The shaft of a 4.5 kW servo motor carries its rotor and drives the machine. Distances are from the mounting face, negative toward the machine.

- Output: 35 h6 from -79 to -6, for a 10 x 8 x 63 key, and an M12 thread in the end.
- Lip seal for a 40 mm shaft, from -3 to 4.
- Fixed front bearing 40 x 80 x 18, from 7 to 25, located both ways; a 1.75 mm snap ring for 40 mm shafts in front of it.
- Rotor core and end plates, bore 45, from 38 to 146.
- Rear bearing 30 x 62 x 16, from 166.5 to 182.5.
- A 20 mm hole in the rear shield, from 185 to 190.
- Encoder spindle with a 1:10 taper bore, 10 wide at 194, drawn on by an M4 screw reaching forward to 195.
- 1,470 N radial at -39.5, 490 N axial either way, 71.6 N m peak, 3,000 rpm.
- 12,000 a year.

Every seat is round and on one axis, so the shaft is turned from C45 bar between centres. The bearing seats, output end and taper are ground, and the seal's track is hardened against the lip.

A 50 mm collar from 25 to 38 stops the front bearing on one side and the rotor on the other. From there the steps fall toward both ends, 40 and 35 in front, 45, 38, 30, 16 and 10 behind, so each part slides over what comes before its seat.

The seal's track is 39.96, which lets the front bearing pass. The core's seat is straight-knurled at 45.06 to carry the torque without a key. The 16 mm stub clears the shield's hole by 2.

Ground shoulders have reliefs 0.3 deep. The output's is the most stressed of them, at 34.4: bending is 1,470 × 32.5 / 3,996 = 12 MPa and torsion 9 MPa, low for C45. The M4 thread in the rear end is 12 deep.

CAD program (CadQuery, mm):

```python
"""Shaft."""

from math import radians, sqrt, tan
import cadquery as cq

TIP_Z = -79
COLLAR_Z = -6
FRONT_BEARING_Z = 7
STACK_Z, STACK_L = 42, 100
REAR_BEARING_Z = 166.5
ENCODER_Z = 194
LEAD_IN = 0.5
PRESS = 0.06
BEARING_FIT = 0.005
SLIP = 0.04
PITCH = {2.5: 0.45, 3: 0.5, 4: 0.7, 5: 0.8, 8: 1.25, 12: 1.75}
TAP_DRILL = {2.5: 2.05, 3: 2.5, 4: 3.3, 5: 4.2, 8: 6.8, 12: 10.2}
FRONT_BEARING = (40, 80, 18)  # 6208
REAR_BEARING = (30, 62, 16)  # 6206
OIL_SEAL = (40, 62, 7)  # DIN 3760
SNAP_D, SNAP_T, SNAP_GROOVE_W = 37.5, 1.75, 1.85  # DIN 471 40
HUB_Z = FRONT_BEARING_Z + FRONT_BEARING[2]
SHAFT_D = 35  # h6
KEY, KEYWAY_DEPTH, KEY_BACK = (10, 8, 63), 5, 1  # DIN 6885, one end round
KEYWAY_W = KEY[0] - 0.04  # P9
END_THREAD, END_DEPTH, END_SINK = 12, 25, 14
SHOULDER_D, NECK_D, STUB_D = 50, 38, 16
CORE_SEAT_D = 45  # straight-knurled under the core and both plates, and drawn plain
TAPER_D, TAPER_L, TAPER = 10, 10, 0.1  # 1:10 encoder seat
STUB_THREAD, STUB_SINK = 12, 5
UNDERCUT_W, UNDERCUT = 2, 0.3  # grinding reliefs
BALANCE_T = 4


def lean(height, angle):
    """How far a drafted wall leans over its height."""
    return height * tan(radians(angle))


def half_section(*points):
    """A closed outline of (radius, z) points, revolved about Z."""
    return cq.Workplane("XZ").polyline(points).close().revolve(360, (0, 0, 0), (0, 1, 0))


def drill_depth(size, thread):
    return thread + 3 * PITCH[size]


def tapped_hole(size, thread):
    """The room of a blind tapped hole, from z = 0 down, with the drill's point."""
    core, depth = TAP_DRILL[size] / 2, drill_depth(size, thread)
    return half_section((0, 0), (size / 2, 0), (size / 2, -thread), (core, -thread), (core, -depth), (0, -depth - lean(core, 20)))


def ring(bore, outside, width):
    return cq.Workplane("XY").circle(outside / 2).circle(bore / 2).extrude(width)


CORE_Z = STACK_Z - BALANCE_T
CORE_END = STACK_Z + STACK_L + BALANCE_T + 2
SEAT_END = REAR_BEARING_Z + REAR_BEARING[2] + 1
TAPER_START, SHAFT_END = ENCODER_Z - 2, ENCODER_Z + TAPER_L
SEAL_TRACK_D = OIL_SEAL[0] - SLIP  # the bearing slides over it
KEY_ROUND_Z = TIP_Z + KEY_BACK + KEY[2] - KEY[0] / 2
SHAFT_GROOVES = [
    (SHAFT_D - 2 * UNDERCUT, COLLAR_Z - UNDERCUT_W, COLLAR_Z),
    (SNAP_D, FRONT_BEARING_Z - (SNAP_T + SNAP_GROOVE_W) / 2, FRONT_BEARING_Z - (SNAP_T - SNAP_GROOVE_W) / 2),
    (FRONT_BEARING[0] - 2 * UNDERCUT, HUB_Z - UNDERCUT_W, HUB_Z),
    (CORE_SEAT_D - 2 * UNDERCUT, CORE_Z, CORE_Z + UNDERCUT_W / 2),
    (REAR_BEARING[0] - 2 * UNDERCUT, REAR_BEARING_Z, REAR_BEARING_Z + UNDERCUT_W),
    (TAPER_D - 2 * UNDERCUT, TAPER_START, TAPER_START + UNDERCUT_W / 2),
]


def taper_radius(z):
    return (TAPER_D - TAPER * (z - ENCODER_Z)) / 2


def lead_in(d, z, rise, run):
    """The chamfer at the start of a ground seat."""
    return [(d / 2 - rise, z), (d / 2, z + run)]


def shaft_front():
    """The shaft from its tip to its largest step as (radius, z)."""
    seat, collar, step_z = (FRONT_BEARING[0] + BEARING_FIT) / 2, SHOULDER_D / 2, FRONT_BEARING_Z - SNAP_T / 2
    return [*lead_in(SHAFT_D, TIP_Z, 1, 1), (SHAFT_D / 2, COLLAR_Z),
            *lead_in(SEAL_TRACK_D, COLLAR_Z, LEAD_IN, 1.5), (SEAL_TRACK_D / 2, step_z),
            (seat, step_z + 0.5), (seat, HUB_Z), (collar - LEAD_IN, HUB_Z), (collar, HUB_Z + LEAD_IN)]


def shaft_rear():
    """The shaft from its rear end to its largest step."""
    stub, neck, collar, seat_d, core_d = STUB_D / 2, NECK_D / 2, SHOULDER_D / 2, REAR_BEARING[0] + BEARING_FIT, CORE_SEAT_D + PRESS
    return [*lead_in(2 * taper_radius(SHAFT_END - 0.3), SHAFT_END, 0.3, -0.3), (taper_radius(TAPER_START), TAPER_START),
            (stub - LEAD_IN, TAPER_START), (stub, TAPER_START - LEAD_IN), (stub, SEAT_END),
            *lead_in(seat_d, SEAT_END, LEAD_IN, -1), (seat_d / 2, REAR_BEARING_Z),
            (neck - LEAD_IN, REAR_BEARING_Z), (neck, REAR_BEARING_Z - LEAD_IN), (neck, CORE_END),
            *lead_in(core_d, CORE_END, LEAD_IN, -1.5), (core_d / 2, CORE_Z), (collar - LEAD_IN, CORE_Z), (collar, CORE_Z - LEAD_IN)]


def key_outline(start, width):
    """Key and keyway, on the keyway's floor: square at start, round at the inner end."""
    return (
        cq.Workplane("YZ")
        .workplane(offset=SHAFT_D / 2 - KEYWAY_DEPTH)
        .moveTo(-width / 2, start)
        .lineTo(width / 2, start)
        .lineTo(width / 2, KEY_ROUND_Z)
        .threePointArc((0, KEY_ROUND_Z + width / 2), (-width / 2, KEY_ROUND_Z))
        .close()
    )


shaft = half_section((0, TIP_Z), *shaft_front(), *shaft_rear()[::-1], (0, SHAFT_END))
for root, start, end in SHAFT_GROOVES:
    shaft = shaft.cut(ring(root, SHOULDER_D, end - start).translate((0, 0, start)))
shaft = shaft.cut(key_outline(TIP_Z, KEYWAY_W).extrude(KEY[1]))
# tapped ends with 60 degree centres, DIN 332 D
for end, turn, size, depth, sink in ((TIP_Z, 180, END_THREAD, END_DEPTH, END_SINK), (SHAFT_END, 0, 4, STUB_THREAD, STUB_SINK)):
    centre = half_section((0, 0), (sink / 2, 0), (0, -sink / 2 * sqrt(3)))
    for tool in (tapped_hole(size, depth), centre):
        shaft = shaft.cut(tool.rotate((0, 0, 0), (1, 0, 0), turn).translate((0, 0, end)))

result = shaft
```
